A litter box slides endways out of a robot's suction hood through an opening in a 3 mm steel end plate. With the box in place, this opening must be closed against air. It is 59.2 mm wide and 56.2 mm high, with its lower front corner cut off by 11 mm. The plate begins 1.5 mm outside the box's end, measured at the grip; below it the end leans inward by 1°. From that end a grip sticks out, 30 mm wide and 2.2 mm thick, in the middle of the width, with its top 3.2 mm below the opening's upper edge. To come out, the box is first lifted by 2 mm. It may be emptied every day; 2,000 machines a year.

The seal has to move with the box, pass the opening every day and still fill it. That calls for a soft plug on the box's end, not a frame on the plate. Closed-cell foam yields when the box is lifted, springs back, and lets no air through.

Its outline is that of the opening, but 0.8 mm larger on each side and 1.1 mm at the cut corner, 60.8 × 57.8 mm, so its edge is squeezed against the steel all round. It is 8 mm thick. From the box's end it bridges the 1.5 mm gap, fills the plate's 3 mm and stands about 3.5 mm beyond. At the opening's lower edge, 53 mm below the grip's top, the lean sets it back by 53 × tan 1° = 0.9 mm, which leaves about 2.5 mm beyond. So it still fills the plate if the box lies up to 2.5 mm too far in or 1.5 mm too far out. A box left standing on the opening's lower edge isn't sealed: its foam then sits 2 mm too high, 1.2 mm clear of that edge.

A slot of 30 × 4 mm lets the grip through, and the foam is slipped over it and glued to the box. The shape is flat with straight edges, so it is cut with a steel-rule die.

CAD program (CadQuery, mm):

```python
"""Box seal. Closed-cell foam on the box's end, round its grip. It plugs the opening in the steel end plate, and is 0.8 larger all round, 1.1 at the cut corner.

X points to the front, Y up and Z out of the box, from the middle of the grip's top where it leaves the box's end.
"""

import cadquery as cq

BOX_X = (28, 86)
BOX_Z = (27, 82)
BOX_LEDGE = 2
BOX_CHAMFER = 11
BOX_GRIP = 30


def box_opening(grow=0):
    x0, x1, z0, z1 = BOX_X[0] - 0.6 - grow, BOX_X[1] + 0.6 + grow, BOX_Z[0] + BOX_LEDGE - grow, BOX_Z[1] + BOX_LEDGE + 1.2 + grow
    return [(x0, z0), (x1 - BOX_CHAMFER, z0), (x1, z0 + BOX_CHAMFER), (x1, z1), (x0, z1)]


seal = (
    cq.Workplane("XY")
    .polyline(box_opening(0.8))
    .close()
    .extrude(8)
    .edges("|Z")
    .fillet(1)
    .translate((-sum(BOX_X) / 2, -BOX_Z[1], 0))
)

grip = (
    cq.Workplane("XY")
    .center(0, -2)
    .rect(BOX_GRIP, 4)
    .extrude(8)
    .edges("|Z")
    .fillet(0.5)
)

result = seal.cut(grip)
```
